- Covers the bearing end of a linkage rod's eye on a palletizing arm and keeps the bearings from creeping out.
- Datum: the eye's machined outer face, Ø54, z outward.
- Bore: Ø41.98, a light press fit for the Ø42 bearings. The outer ring of the last ball bearing lies at z = −11 and may be pressed on from Ø36 outward.
- In the middle, a washer Ø23 and a screw head turn with the pin and stand up to z = −2.6.
- Threads in the eye: four M3, 8 deep, on Ø48.
- Axial load: only side play of the rods, well under 500 N.
- Sack dust; the bearings have seals of their own.
- Four eyes per robot: 1,600 a year.

The cap must press on the outer ring only and leave the turning screw alone. So it is a disc with a ring-shaped spigot.

The spigot is 11 long, just enough to reach the bearing. Outside it is 41.96, an easy push into the bore. Inside it is hollowed to Ø36, so its 3 mm wall stands on the outer ring. The hollow goes 0.5 into the disc and leaves about 3 over the screw head.

The disc is Ø54, flush with the eye, and 3 thick. Four 3.4 mm holes on Ø48 leave 1.3 to the rim, and at the top 0.3 to its 1 mm chamfer. The Ø5.7 screw heads hang 0.85 over that chamfer, which is good enough for M3 screws that carry almost nothing.

All of this is round, so it is turned from 6061-T6 bar, drilled in a jig and painted on the disc's top and rim only. The spigot and the disc's underside are masked: the spigot has 0.02 of play in the bore, and a coat 0.03 thick would add 0.06 to its diameter. At 1,600 a year a bar-fed lathe makes it without any tooling of its own.

CAD program (FreeCAD, mm):

```python
"""Eye cap."""

import math
import FreeCAD as App
import Part
from FreeCAD import Vector

FIT = 0.04
CLEAR = {3: 3.4, 4: 4.5, 5: 5.5, 6: 6.6, 8: 9, 10: 11, 12: 13.5, 16: 17.5}
EYE_R = 27
EYE_LONG = 40
EYE_LIP = (36, 5)
EYE_BEARING, EYE_CAP_THICK, EYE_CAP_BOLTS = (20, 42, 12), 3, (48, 4)  # 6004


def polar(r, angle):
    return r * math.cos(math.radians(angle)), r * math.sin(math.radians(angle))


def section(profile):
    """A face on XZ through (radius, z) corners, to revolve about Z."""
    points = [Vector(r, 0, z) for r, z in profile]
    return Part.Face(Part.makePolygon(points + points[:1]))


def circle_of(bolts, z=0):
    """Places on a bolt circle (diameter, count)."""
    return [Vector(*polar(bolts[0] / 2, 360 * k / bolts[1]), z) for k in range(bolts[1])]


def drills(places, d, depth):
    return [Part.makeCylinder(d / 2, depth + 0.9, at - Vector(0, 0, depth)) for at in places]


BREAK = 0.5  # chamfer of a turned edge
EYE_SEAT_END = EYE_LIP[1] + 2 * EYE_BEARING[2]  # where an eye's two bearings end


def cap_profile(d, thick, spigot, long, hollow, floor):
    """A bearing cap: its flange stands on z = 0, and its ring-shaped spigot points down."""
    r = (spigot - FIT) / 2
    return [(0, floor), (hollow / 2, floor), (hollow / 2, -long), (r - BREAK, -long), (r, BREAK - long), (r, 0), (d / 2, 0), (d / 2, thick - 1),
            (d / 2 - 1, thick), (0, thick)]


def eye_cap_profile():
    return cap_profile(2 * EYE_R, EYE_CAP_THICK, EYE_BEARING[1], EYE_LONG - EYE_SEAT_END, 36, 0.5)


def eye_cap_cuts():
    return drills(circle_of(EYE_CAP_BOLTS, EYE_CAP_THICK), CLEAR[3], EYE_CAP_THICK + 1)


profile = eye_cap_profile()
cuts = eye_cap_cuts()

piece = section(profile).revolve(Vector(0, 0, 0), Vector(0, 0, 1), 360)
for tool in cuts:
    piece = piece.cut(tool)

result = piece
Part.show(result)
```
